Carry 30 A from a 4.0 mm pin to the copper tube around it, by spring pressure alone: that is what this part does in a solar cable plug.

- The tube has eight flat lands inside, 1.55 mm wide and 4.5 mm across.
- Room along it is 8.5 mm, between a front lip with a 4.2 mm hole and rear stops that reach in to 4.1 mm.
- The part is put in from the front, before the lip is rolled in.
- The pin enters through the lip. Its full diameter reaches at least 4.3 mm behind the lip's inner face.
- It must press on the pin all round, at -40 to +85 °C, and recover each time the pin leaves.
- 2,000,000 are needed a year.

Seven louvres share the current, 4.3 A each. Each is 5.8 mm long, 1.3 mm wide and bowed inward by 0.18 mm, so together they stand on a 3.74 mm circle and the pin lifts them by 0.13 mm. The bow's crest lies about 3.7 mm behind the lip, where the pin has its full diameter.

That lift costs 6 × 128,000 × 0.2 × 0.13/5.8² = 590 MPa with free ends, and more if the ends are stiff. Mill-hardened beryllium copper, 0.2 mm thick and silver-plated, is chosen for it. The force is 3.5 N or more per louvre; about 7 N is expected and has to be tested.

A rim, 1.5 mm long, joins the louvres at the rear. In front each has its own foot, so both ends press on a flat land of the tube. The rim is open at the eighth land, which lets it spring in. The blank is stamped flat, bowed, then rolled.

The part in CadQuery (millimetres):

```python
"""Contact band. Seven bowed louvres, each of which presses on the pin with about 7 N and on the socket's wall with both ends. The rear rim is at x = 0."""

from math import cos, pi, sin, tan
import cadquery as cq

LANDS = 8
TONGUE_W = 1.3
TONGUE_ROOT = 0.3
LAND_W = TONGUE_W + 0.05
CONTACT_R = 2.25
BAND_T = 0.2
BAND_RIM = 1.5
LOUVRE_L = 5.8
LOUVRE_BOW = 0.18
LOUVRE_FOOT = 0.6
BAND_R = CONTACT_R - BAND_T
BAND_L = BAND_RIM + TONGUE_ROOT + LOUVRE_L + LOUVRE_FOOT
BAND_ROLL = (BAND_R, BAND_T, LANDS, LAND_W)
LOUVRE = [(-BAND_RIM, BAND_R), *[(LOUVRE_FOOT - BAND_L + LOUVRE_L * share, BAND_R - bow) for share, bow in ((1, 0), (0.5, LOUVRE_BOW), (0, 0))], (-BAND_L, BAND_R)]
LOUVRE_LANDS = range(1 - LANDS // 2, LANDS // 2)


def bend_radius(inner, t, lands, land):
    return inner - land / 2 / tan(pi / lands)


def rolled(length, inner, t, lands, land):
    """A strip that is rolled in steps, with its lands at the radius inner."""
    angles = [pi / 2 + (2 * k + 1) * pi / lands for k in range(lands)]
    outside, inside = [
        cq.Workplane("YZ")
        .polyline([(r / cos(pi / lands) * cos(a), r / cos(pi / lands) * sin(a)) for a in angles])
        .close()
        .extrude(-length)
        .edges("|X")
        .fillet(bend_radius(r, t, lands, land))
        for r in (inner + t, inner)
    ]
    return outside.cut(inside)


def make_tongue(path, t, width):
    """A tongue on the lowest land."""
    return (
        cq.Workplane("XZ")
        .polyline([(x, -r) for x, r in path] + [(x, -r - t) for x, r in path[::-1]])
        .close()
        .extrude(width / 2, both=True)
    )


# the gap that lets it spring in
gap = (
    cq.Workplane("YZ", origin=(0, 0, BAND_R - bend_radius(*BAND_ROLL)))
    .polyline([(-LAND_W / 2, 0), (LAND_W / 2, 0), (LAND_W / 2 + BAND_R, BAND_R), (-LAND_W / 2 - BAND_R, BAND_R)])
    .close()
    .extrude(-BAND_RIM)
)
band = rolled(BAND_RIM, *BAND_ROLL).cut(gap)

# the front rim is parted into a foot for each louvre
tongue = make_tongue(LOUVRE, BAND_T, TONGUE_W)
for k in LOUVRE_LANDS:
    band = band.union(tongue.rotate((0, 0, 0), (1, 0, 0), 360 / LANDS * k))

result = band
```
